- Joins a robot's head to its nod axis and holds the nod motor.
- Datum: neck axis and table, mm; "out" is sideways, left and right are as seen from the front.
- Head shell: seats 34 behind; 2.9 screws 37.5 out at heights 153 and 175; 2.5 dowels 24 out at 131.
- Nod axis: height 135. Its 4 mm pins are already fixed in the neck, reaching 41 out. Bushes, 6.84 wide, slide on after the cradle and sit 31 to 35 out, with a 9 mm flange from there to 36. A clip on the right pin and a magnet hub on the left one then keep them in.
- Neck shield: ball of radius 33.5 on that axis, 16.7 to each side, up to height 119. The head nods 18° each way.
- Neck gear: 56 teeth of module 0.6, 34.4 across on that axis, teeth 17 to 21 right. It slides 0.8 further right when it slips.
- Motor: 12 × 10 face at 14 right, shaft to the right at height 156.2, M1.6 holes 9 apart.
- Angle board: face 46.5 out on the left, 2.2 screws 10.5 behind, 4.5 above and below the axis.
- Gear guard: seat 20 behind, 2.2 screws 2 and 13 right at height 170.
- Two 3 mm cables to tie, 24 out at 162.
- Loads: 21 N lift; 24 N at the gear teeth.
- 10,000 a year.

Since the pins are fixed before the cradle arrives, it cannot be threaded over them. Its two cheeks have slots, 4.1 mm wide and open to the front, that slide over the pins. The bushes then enter 7 mm seats from outside and lock each pin, because they are wider than the slot.

It is one PC-ABS moulding, tough enough for a dropped head. A 3 mm back plate takes the four screws. One dowel has a round hole and the other a slot, so that shrinkage cannot make them bind. The plate is notched 37 mm wide for the shield, which swings up behind the axis.

The cheeks are 2.5 mm thick at the axis, with bosses round the seats, and deepen to 53 mm at the plate, so the 10.5 N on each hardly bends them. The motor sits on a 2 mm plate at the end of an arm. A roof over the arm stiffens it against the 24 N tooth load. Posts carry board and guard, and pairs of slots take the cable ties.

The part in CadQuery (millimetres):

```python
"""Pitch cradle. Screwed into the back of the head; its slotted cheeks slide over the neck's pins, and it carries the pitch motor."""

import math
import cadquery as cq

X, Y = (1, 0, 0), (0, 1, 0)
SIDES = (1, -1)
DRAFT = 0.6
WALL = 2
BOSS = 4.4
PILOT = 1.7
BIG_CLEAR = 3.3


def corners(a, b, middle=0):
    return [(i * a, middle + j * b) for i in SIDES for j in SIDES]


def pair(a, b):
    return [(a, b), (-a, b)]


MOTOR_HOLES = 4.5
PITCH_Z = 135
SLOT_HALF = 17.5
OUTER_LUG = (12.8, 16)
PIN_D = 4
CHEEK_X = 31
BUSH_D = 7
BUSH_LENGTH = 5
PITCH_MODULE = 0.6
PITCH_TEETH = 56
PITCH_PINION_TEETH = 14
SECTOR_OUT = 1
PITCH_MOTOR_X = OUTER_LUG[1] + SECTOR_OUT - 3  # the clip that holds the motor's pinion stands clear of the neck gear when that slips and slides outward
PITCH_MOTOR_Z = PITCH_Z + PITCH_MODULE * (PITCH_TEETH + PITCH_PINION_TEETH) / 2 + 0.2  # the head settles by that 0.2 in its bushes
GUARD_Y = (-17.6, 20)
GUARD_SCREWS = [(2, 170), (13, 170)]
CRADLE_Y, CRADLE_T, CRADLE_MIDDLE = 31, 3, 164
TIE_X = 24
TIE_Z = 162
TIE_SPAN = 4.1
CRADLE_SCREWS, CRADLE_DOWELS = corners(37.5, 11, CRADLE_MIDDLE), pair(24, 131)
DOWEL_HOLE, DOWEL_SLOT = 2.6, 3.2  # one dowel stands in a hole and the other in a slot
ANGLE_X = -46.5
ANGLE_SCREWS = [(10.5, 4.5), (10.5, -4.5)]


def slope(length, draft=DRAFT):
    return length * math.tan(math.radians(draft))


def peg(at, way, d, length, draft=0.0):
    """A boss or a core pin of diameter d at its start; it narrows by the draft, or widens if that is negative."""
    at, way = cq.Vector(*at), cq.Vector(*way)
    if draft:
        return cq.Solid.makeCone(d / 2, d / 2 - slope(length, draft), length, at, way)
    return cq.Solid.makeCylinder(d / 2, length, at, way)


def pilot(at, way, d, length):
    """A cored hole in which a screw forms its thread."""
    return peg(at, way, d + 0.06, length, 0.53)


def rib(at, width, thick, length, draft=DRAFT):
    """A drafted rib towards the viewer, width by thick at its root."""
    less = 2 * slope(length, draft)
    return (
        cq.Workplane("XZ", origin=at)
        .rect(width, thick)
        .workplane(offset=length)
        .rect(width - less, thick - less)
        .loft(ruled=True)
    )


def plate(z, width, height, radius):
    """A rounded plate as thick as the cradle's back, centred at height z."""
    return (
        cq.Workplane("XZ", origin=(0, CRADLE_Y, z))
        .rect(width, height)
        .extrude(-CRADLE_T)
        .edges("|Y")
        .fillet(radius)
    )


def cradle_bores(side):
    """What the side core on that side forms in the cradle."""
    bores = [peg((side * (CHEEK_X - 1), 0, PITCH_Z), (side, 0, 0), BUSH_D, 10)]
    if side < 0:
        return bores + [pilot((ANGLE_X, y, PITCH_Z + z), X, PILOT, 12) for y, z in ANGLE_SCREWS]
    # Room in the motor plate for the hub of the pinion
    bores.append(peg((PITCH_MOTOR_X + WALL - 0.5, 0, PITCH_MOTOR_Z), X, 5.7, 1))
    return bores + [peg((PITCH_MOTOR_X, y, PITCH_MOTOR_Z), X, d, 5) for y, d in ((0, 4.1), (MOTOR_HOLES, 1.8), (-MOTOR_HOLES, 1.8))]


reach, (screw_x, screw_z) = CRADLE_Y + 9, CRADLE_SCREWS[0]
back = (
    plate(CRADLE_MIDDLE, 2 * screw_x + 10, 2 * (screw_z - CRADLE_MIDDLE) + 10, 5)
    .union(plate(PITCH_Z + 5, 2 * CHEEK_X + 6.6, 30, 1))
    .cut(plate(PITCH_Z - 10, 2 * SLOT_HALF + 2, 12, 2))  # room for the shield
)
holes = cq.Workplane("XZ", origin=(0, CRADLE_Y, 0))
cradle = (
    back
    .cut(holes.pushPoints(CRADLE_SCREWS).circle(BIG_CLEAR / 2).extrude(-CRADLE_T))
    .cut(holes.pushPoints(CRADLE_DOWELS[:1]).circle(DOWEL_HOLE / 2).extrude(-CRADLE_T))
    .cut(holes.pushPoints(CRADLE_DOWELS[1:]).slot2D(DOWEL_SLOT, DOWEL_HOLE).extrude(-CRADLE_T))
    .cut(
        holes.pushPoints(pair(TIE_X - TIE_SPAN / 2 - 0.2, TIE_Z) + pair(TIE_X + TIE_SPAN / 2 + 0.2, TIE_Z))
        .rect(1.5, 3)
        .extrude(-CRADLE_T)
    )
)

profile = (
    cq.Workplane("YZ", origin=(-50, 0, 0))
    .moveTo(0, PITCH_Z + 7.5)
    .lineTo(12, PITCH_Z + 11)
    .lineTo(CRADLE_Y - 5, screw_z + 3)
    .lineTo(CRADLE_Y, screw_z + 4)
    .lineTo(CRADLE_Y, PITCH_Z - 9)
    .lineTo(0, PITCH_Z - 7.5)
    .threePointArc((-7.4, PITCH_Z), (0, PITCH_Z + 7.5))
    .close()
    .extrude(100)
)
for s in SIDES:
    cheek = rib((s * (CHEEK_X + 1.25), CRADLE_Y, PITCH_Z), 2.5 + 2 * slope(CRADLE_Y, 0.52), 100, reach, 0.52)
    cradle = cradle.union(profile.intersect(cheek))
    cradle = cradle.union(peg((s * (CHEEK_X + 1), 0, PITCH_Z), (s, 0, 0), 11, BUSH_LENGTH - 2))
cradle = cradle.cut(rib((0, 0, PITCH_Z), 90, PIN_D + 0.1, 9, -4))
for y, z in ANGLE_SCREWS:
    cradle = cradle.union(peg((ANGLE_X, y, PITCH_Z + z), X, BOSS, -ANGLE_X - CHEEK_X - 1, -DRAFT))
for x, z in GUARD_SCREWS:
    cradle = cradle.union(peg((x, GUARD_Y[1], z), Y, BOSS, CRADLE_Y - GUARD_Y[1], -DRAFT))

# Motor plate, its arm and a roof that stiffens it
cradle = (
    cradle
    .union(cq.Workplane(origin=(PITCH_MOTOR_X, 0, PITCH_MOTOR_Z)).box(WALL, 16, 13, centered=(False, True, True)))
    .union(rib((PITCH_MOTOR_X + 1, CRADLE_Y, PITCH_MOTOR_Z), 2.4, 13.2, CRADLE_Y - 8))
    .union(rib((PITCH_MOTOR_X - 9.2, CRADLE_Y, PITCH_MOTOR_Z + 7.1), 23, 2.4, CRADLE_Y + 8))
)
guard_pilots = [pilot((x, GUARD_Y[1], z), Y, PILOT, CRADLE_Y - GUARD_Y[1]) for x, z in GUARD_SCREWS]
for bore in cradle_bores(1) + cradle_bores(-1) + guard_pilots:
    cradle = cradle.cut(bore)

result = cradle
```
